- Mounts a gear motor on two posts inside a spring drive.
- Datum: the motor's axis and its front face.
- Motor: a centring boss 25 mm in diameter and 3 mm high; four M5 threads on a radius of 23 mm, at 45° to the line of the posts.
- Posts: tapped M5, 38 mm from the axis on opposite sides. Their length will be cut to suit the plate.
- In front turn a hub of 35 mm diameter, starting 4.6 mm from the motor's face, and a pinion of 52 mm, starting 12.5 mm from it. The M5 screws into the motor, with lock washers, stand 6.6 mm high on this side.
- Torque 14 N m. The tooth force acts 18.5 mm in front of the face, with 580 N along the line of the posts and 210 N square to it.
- Dry, heated box. 1,500 a year.

Space in front of the motor fixes the thickness. The hub allows less than 4.6 mm, and the screw heads under the pinion less than 5.9 mm. I take 4 mm, which leaves 0.6 mm to the hub and 1.9 mm between heads and pinion.

That is strong enough. The 14 N m of torque puts 184 N on each post, square to their line. The tooth force adds 290 N along that line and 105 N square to it, so that the worse post takes about 410 N sideways. An M5 screw that clamps with 5 kN holds some 750 N by friction (at 0.15). The 580 N, 16.5 mm from the plate's middle, tilt the motor with 9.6 N m, or about 130 N push and pull at the posts. The 210 N tilt it about the line of the posts with 3.5 N m, which twists each ear with 1.7 N m, at under 30 MPa.

The outline is a disc of 60 mm that tapers into two ears of 8 mm radius, 92 mm over all. The disc leaves 4 mm of metal outside the motor's screw holes, and the taper keeps the ears wide where they bend.

A 25.2 mm hole centres the motor on its boss, and six holes of 5.3 mm take the screws. All of it is one laser cut in S235, then zinc-plated.

CAD program (OpenSCAD, mm):

```openscad
// Motor plate.

$fn = 96;

MOTOR_ANGLE = 238;
MOTOR_EARS = 38;
MOTOR_PLATE_T = 4;
MOTOR_BOSS = 25;
MOTOR_SCREWS = [for (k = [0:3]) polar(23, MOTOR_ANGLE + 45 + 90 * k)];

ears = [for (s = [-1, 1]) polar(MOTOR_EARS, MOTOR_ANGLE + s * 90)];
eps = 0.01;

function polar(radius, angle) = radius * [cos(angle), sin(angle)];

module holes(d, points) {
    for (p = points)
        translate([p[0], p[1], -eps])
            cylinder(d = d, h = MOTOR_PLATE_T + 2 * eps);
}

// Two round ends and their tangents.
module arm(a, radius_a, b, radius_b) {
    hull() {
        translate(a) circle(radius_a);
        translate(b) circle(radius_b);
    }
}

difference() {
    linear_extrude(MOTOR_PLATE_T)
        for (ear = ears)
            arm([0, 0], 30, ear, 8);
    holes(MOTOR_BOSS + 0.2, [[0, 0]]);
    holes(5.3, concat(ears, MOTOR_SCREWS));
}
```
